A camera head hangs under a drone's chin, and the air behind it needs a smooth way back to the belly. Datum: y aft, z from the ground, mm.

- The head is 62 wide and reaches down to z 199. It pans about a vertical axis at y -360; keep everything 46 clear of that axis.
- Hull above (y: half width, belly, back, exponent of the lower curve): -340: 104, 249, 450, 2.2; -250: 118, 230, 473, 2.3; -130: 126, 216, 489, 2.4.
- Two posts in the hull end at z 230, at x 0, y -298 and -274, with M3 threads facing down.
- Removable from below with a hex key.
- Airstream at 19 m/s; light knocks from grass.
- 40 a year, painted.

Carrying on the head's outline is the whole job. The fairing starts about 57 mm wide with its underside at z 203, 4 mm above the head's. It narrows to about 40 mm at y -246, and its rounded lower edges then draw it in to about 20 mm where it runs out into the belly, near y -234. Its front is a hollow arc of 46 mm radius about the pan axis, so the head can turn beside it.

Its top follows the hull with a 0.3 mm gap. It therefore seats on the two posts and doesn't rock on the curved skin.

Walls are 1.4 mm. Behind y -246 the wedge gets too thin to be worth hollowing and is left solid. Inside, two 9 mm bosses meet the posts. The screw heads sit deep in 6.4 mm counterbores and clamp 2 mm of nylon, so nothing stands out into the air.

Sintered PA12 gives this one-off curved fit without a mould, and paint finishes it.

CAD program (CadQuery, mm):

```python
"""Camera fairing."""

import math
import cadquery as cq

SIDES = (1, -1)
CLEAR = {2: 2.4, 3: 3.4, 4: 4.5}  # clearance holes by screw size
HULL = [(-482, 46, 294, 386, 2.0, 2.0), (-436, 75, 277, 413, 2.05, 2.05), (-340, 104, 249, 450, 2.2, 2.2),
        (-250, 118, 230, 473, 2.4, 2.3), (-130, 126, 216, 489, 2.9, 2.4), (0, 126, 215, 489, 3.4, 2.5),
        (140, 117, 234, 483, 3.9, 2.5), (300, 101, 274, 476, 4.4, 2.8), (450, 83, 318, 469, 4.1, 2.9),
        (590, 63, 359, 467, 3.7, 2.7), (720, 44, 393, 466, 3.1, 2.3), (840, 31, 406, 463, 2.7, 2.3), (962, 18, 414, 458, 2.4, 2.3)]
GIMBAL = (0, -360, 229)
WELL_D = 92
FAIRING, FAIRING_SCREWS, FAIRING_SEAT = [(-330, 58, 199), (-228, 40, 229)], (-298, -274), 230  # y, width, bottom


def post(d, x, y, z0, z1):
    return cq.Workplane("XY", origin=(x, y, z0)).circle(d / 2).extrude(z1 - z0)


def rounded_section(y, width, bottom, top, corner, inset=0):
    """A section across the fuselage at y, for the XZ workplane."""
    return (
        cq.Sketch()
        .rect(width - 2 * inset, top - bottom - 2 * inset)
        .vertices()
        .fillet(corner - inset)
        .reset()
        .moved(cq.Location(cq.Vector(0, (bottom + top) / 2, -y)))
    )


def faired(rows, y):
    """The row at y, on curves through the given rows that never overshoot them."""
    rates = [[(v - u) / (b[0] - a[0]) for u, v in zip(a, b)] for a, b in zip(rows, rows[1:])]
    slopes = [rates[0], *([2 * p * q / (p + q) if p * q > 0 else 0 for p, q in zip(a, b)] for a, b in zip(rates, rates[1:])), rates[-1]]
    k = max(0, min(len(rows) - 2, sum(row[0] <= y for row in rows) - 1))
    h = rows[k + 1][0] - rows[k][0]
    t = (y - rows[k][0]) / h
    return [(1 + 2 * t) * (1 - t) ** 2 * a + t * (1 - t) ** 2 * h * p + t * t * (3 - 2 * t) * b + t * t * (t - 1) * h * q
            for a, b, p, q in zip(rows[k], rows[k + 1], slopes[k], slopes[k + 1])][1:]


def hull_row(y, inset=0):
    half, belly, back, above, below = faired(HULL, y)
    step = [inset * math.hypot(1, b - a) for a, b in zip(faired(HULL, y - 0.5), faired(HULL, y + 0.5))]
    return half - step[0], belly + step[1], back - step[2], above, below


def hull_section(y, inset=0):
    half, belly, back, above, below = hull_row(y, inset)
    steps, points = 20, []
    for k in range(steps + 1):
        across, up = math.sin(k * math.pi / steps), -math.cos(k * math.pi / steps)
        power = above if up > 0 else below
        reach = (abs(across) ** power + abs(up) ** power) ** (-1 / power)
        points.append((half * reach * across, (belly + back) / 2 + (back - belly) / 2 * reach * up))
    pace = half * math.pi / steps
    return cq.Wire.assembleEdges([
        cq.Edge.makeSpline(
            [cq.Vector(side * x, y, z) for x, z in points[::side]],
            tangents=[cq.Vector(side * pace, 0, 0), cq.Vector(-side * pace, 0, 0)],
            parameters=list(range(steps + 1)),
            scale=False,
        )
        for side in SIDES
    ])


def hull(inset, y0, y1):
    steps = max(6, round((y1 - y0) / 28))
    sections = [hull_section(y0 + (y1 - y0) * k / steps, inset) for k in range(steps + 1)]
    return cq.Workplane(obj=cq.Solid.makeLoft(sections))


def wedge(inset):
    sections = [rounded_section(y, width, bottom, 275, 12, inset) for y, width, bottom in FAIRING]
    return (
        cq.Workplane("XZ")
        .placeSketch(*sections)
        .loft()
        .cut(post(WELL_D + 2 * inset, 0, GIMBAL[1], 150, 300))
    )


room = wedge(1.4).intersect(cq.Workplane("XY", origin=(0, -323, 225)).box(100, 154, 150))
for y in FAIRING_SCREWS:
    room = room.cut(post(9, 0, y, 150, FAIRING_SEAT))

fairing = wedge(0).cut(room).cut(hull(-0.3, FAIRING[0][0] - 10, FAIRING[1][0] + 10))
for y in FAIRING_SCREWS:
    fairing = (
        fairing
        .cut(post(CLEAR[3], 0, y, 150, FAIRING_SEAT))
        .cut(post(6.4, 0, y, 150, FAIRING_SEAT - 2))
    )

result = fairing
```
